This is a pipette's plunger rod, which the thumb pushes down 13.4 mm to dispense and 3 mm more to blow out. Heights are from the face that rests under the volume stop when the rod is up. The stop is 4 mm wide and reaches to 3.8 mm from the axis, on one side. From 3 mm below, a spring of 5.5 mm bore pushes up; it stands round a boss, its top at −32.2, which the rod must not touch at the end of its travel. After 13.4 mm a ring of 6.9 mm bore, its top at −16.4, must be met. The rod runs in a 7.4 mm bearing at 18.1 to 20.6 and, below 0.5, in a 10.2 mm bore, with a 4.2 mm slot on the stop's side, which reaches at least 6.4 mm from the axis, against turning. A 1 mm steel piston reaches down to −38.4 and must stay fast. A 1.6 mm switch pin at 23.5, a quarter turn from the stop, its end 2.2 mm from the axis and rounded by 0.6 mm, must be free until it is pressed in 0.8 mm just before 13.4 mm. A button's spigot, 6 mm long and narrowing from 4.47 to 4.37 mm, presses in at 79.6; 3.5 mm down it has a bead 4.6 mm across. The thumb may push with 60 N. Quantity: 20,000 a year.

Acetal slides dry in the bearing, and it can be moulded straight over the piston. The last 5 mm of the piston lie in the stem's foot, where a neck of 0.7 mm anchors them.

A flange 10 mm across and 3 mm thick meets spring, stop and ring. From it a key 4 mm wide reaches into the slot. Below the flange the stem is only 4 mm thick, to fit inside the spring.

The upper rod is 7.2 mm across. A groove 3 mm wide leaves the switch pin 1.2 mm clear, then ends in a 40° ramp that closes the switch 0.6 mm before the first stop. An equal groove opposite keeps the section even, so that the moulding cools straight.

The top is hollow for the spigot, with a shallow ring in which it catches. That is the weakest section under the thumb's push, about 24 mm²: 60 N gives 2.5 N/mm².

CAD program (build123d, mm):

```python
"""Stem. The face under the volume stop, from which the brief gives heights, is at z = 70.4; the stop is on the +x side, the switch pin on the -y side."""

import math
from build123d import *

PISTON_D, PISTON_L, PISTON_Z, PISTON_NECK, PISTON_NECK_D = 1, 28, 32, (25.5, 27), 0.7
PISTON_LEAD_IN = [(PISTON_D / 2 - 0.15, 0), (PISTON_D / 2, 0.5)]  # passes the O-ring without cutting it
STROKE = 13.4
SEAT_Z = 54
STEM_D, STEM_TOP, COLLAR_D, COLLAR_T, SLOT = 7.2, 150, 10, 3, 4
COLLAR_Z = SEAT_Z + STROKE
STOP_Z = COLLAR_Z + COLLAR_T
MOTOR_Z = 91
SWITCH_T = 5.8
SWITCH_Z = MOTOR_Z + SWITCH_T / 2
RAMP_Z, RAMP = SWITCH_Z + STROKE + 0.5, 40  # the end of the stem's groove closes the switch 0.6 before the first stop
CUT = Mode.SUBTRACT


def turned(*profile):
    """A solid of revolution about z from (radius, z) corners."""
    return Solid.revolve(Face(Wire.make_polygon([(r, 0, z) for r, z in profile])), 360, Axis.Z)


def block(x, y, z):
    """A box between limits."""
    return Solid.make_box(x[1] - x[0], y[1] - y[0], z[1] - z[0], Plane((x[0], y[0], z[0])))


def button_ring(r):
    """The ring by which the thumb button catches in the stem"""
    return Pos(Z=STEM_TOP - 3.5) * turned((0, -0.8), (r - 0.15, -0.8), (r, -0.2), (r, 0.2), (r - 0.15, 0.5), (0, 0.5))


def make_piston():  # its neck anchors it in the stem
    r, neck, (start, end) = PISTON_D / 2, PISTON_NECK_D / 2, PISTON_NECK
    return turned((0, 0), *PISTON_LEAD_IN, (r, start), (neck, start), (neck, end), (r, end), (r, PISTON_L), (0, PISTON_L))


with BuildPart() as stem:
    add(turned((0, 55), (2, 55), (2, COLLAR_Z), (COLLAR_D / 2, COLLAR_Z), (COLLAR_D / 2, STOP_Z), (STEM_D / 2, STOP_Z), (STEM_D / 2, STEM_TOP),
               (2.2, STEM_TOP), (1.8, RAMP_Z + 1), (0, RAMP_Z + 1)))
    add(block((3, 6.2), (-SLOT / 2, SLOT / 2), (COLLAR_Z, STOP_Z)))  # key in the guide's slot
    with BuildSketch(Plane.YZ):
        Polygon((1, STOP_Z), (4, STOP_Z), *[(y, RAMP_Z + (y - STEM_D / 2) / math.tan(math.radians(RAMP))) for y in (4, 1)], align=None)
        mirror(about=Plane.YZ)
    extrude(amount=1.5, both=True, mode=CUT)
    add([Pos(Z=PISTON_Z) * make_piston(), button_ring(2.27)], mode=CUT)

result = stem.part
```
